- A drone of about 115 g stands on two of these, one along each side.
- Datum: the flat pads under the body, 33 mm either side of the craft's middle; x runs along the craft, from the middle of the skid.
- Body: round sockets, 3 mm across and 4.3 deep, at x = ±36. Pilot holes for 1.7 x 5 mm tapping screws at x = ±30.
- Floor: 36 mm below the pads.
- Stance: at least 70 mm between the two skids' lines on the floor.
- Worst load: 25 N straight up from the floor, near one end at x = 34.
- Landings on carpet, paving and grass.
- 200,000 a year.

The pads are only 66 mm apart, so the skid leans out 9° and the two stand about 76 mm apart on the floor. It is a hoop: two legs joined by a bar.

The lean puts the 25 N load 5.2 mm outside the leg's root. The bar is therefore oval, 3.8 by 4.4 mm, deepest across the hoop: 25 × 5.2 / 7.2 mm³ = 18 MPa. Bending in the hoop's own plane is not in this sum, so the landing is to be tested. Polypropylene yields at about 30 MPa and springs back from a bump.

The bar's middle is arched up 3.5 mm, so the craft stands near the skid's ends and does not rock on a pebble. A 2.7 mm peg at each leg takes side loads in the body's socket, and a screw through a 1.6 mm plate beside it holds the skid up. The mould opens sideways and parts along the lean; one slide forms both screw holes.

CAD program (build123d, mm):

```python
"""Skid. A hoop of oval bar that leans outward, with a peg and a screw lug on each leg."""

from math import cos, hypot, radians, sin
from build123d import *

SEAM = 52  # above the floor
PLAY = 0.1
LARGE, GUARD_SCREW = [(1.7, length, 1.4, 1.9, 3.4) for length in (5, 6)]
SKID_PEG_X = 36
SKID_SCREW_X = 30
SKID_Z = -16
SKID_PEG, SKID_PLATE, SKID_BAR, SKID_SPLAY, SKID_L, SKID_ARCH = (2.8, 4), (5.4, 1.6), (3.8, 4.4), 9, 84, 3.5  # the bar is deepest across the hoop
UP = (Align.CENTER, Align.CENTER, Align.MIN)
CUT = Mode.SUBTRACT


def rod(d, low, high, mode=Mode.ADD):
    """A straight pin or seat between two heights."""
    with Locations((0, 0, low)):
        Cylinder(d / 2, high - low, align=UP, mode=mode)


(wide, thick), (plate_w, plate_t), splay = SKID_BAR, SKID_PLATE, radians(SKID_SPLAY)
drop = (SEAM + SKID_Z - plate_t / 2 - hypot(wide * cos(splay), thick * sin(splay)) / 2) / cos(splay)
leaning = Plane((0, 0, -plate_t / 2), x_dir=(1, 0, 0), z_dir=(0, -cos(splay), -sin(splay)))
half = [(SKID_PEG_X, 0), (SKID_PEG_X, -6), (SKID_L / 2, -drop), (20, -drop), (9, SKID_ARCH - drop)]
with BuildPart() as skid:
    with BuildLine(leaning) as path:
        FilletPolyline(*half, *[(-x, y) for x, y in half[::-1]], radius=7)
    with BuildSketch(Plane(path.wire() @ 0, x_dir=(1, 0, 0), z_dir=path.wire() % 0)):
        Ellipse(wide / 2, thick / 2)
    sweep(path=path.wire())
    with BuildSketch():
        with GridLocations(SKID_PEG_X + SKID_SCREW_X, 0, 2, 1):
            SlotCenterToCenter(SKID_PEG_X - SKID_SCREW_X, plate_w)
        with GridLocations(2 * SKID_SCREW_X, 0, 2, 1):
            Circle(LARGE[3] / 2, mode=CUT)
    extrude(amount=-plate_t)
    with GridLocations(2 * SKID_PEG_X, 0, 2, 1):
        rod(SKID_PEG[0] - PLAY, 0, SKID_PEG[1])
    chamfer(skid.edges().group_by(Axis.Z)[-1], 0.3)

result = skid.part
```
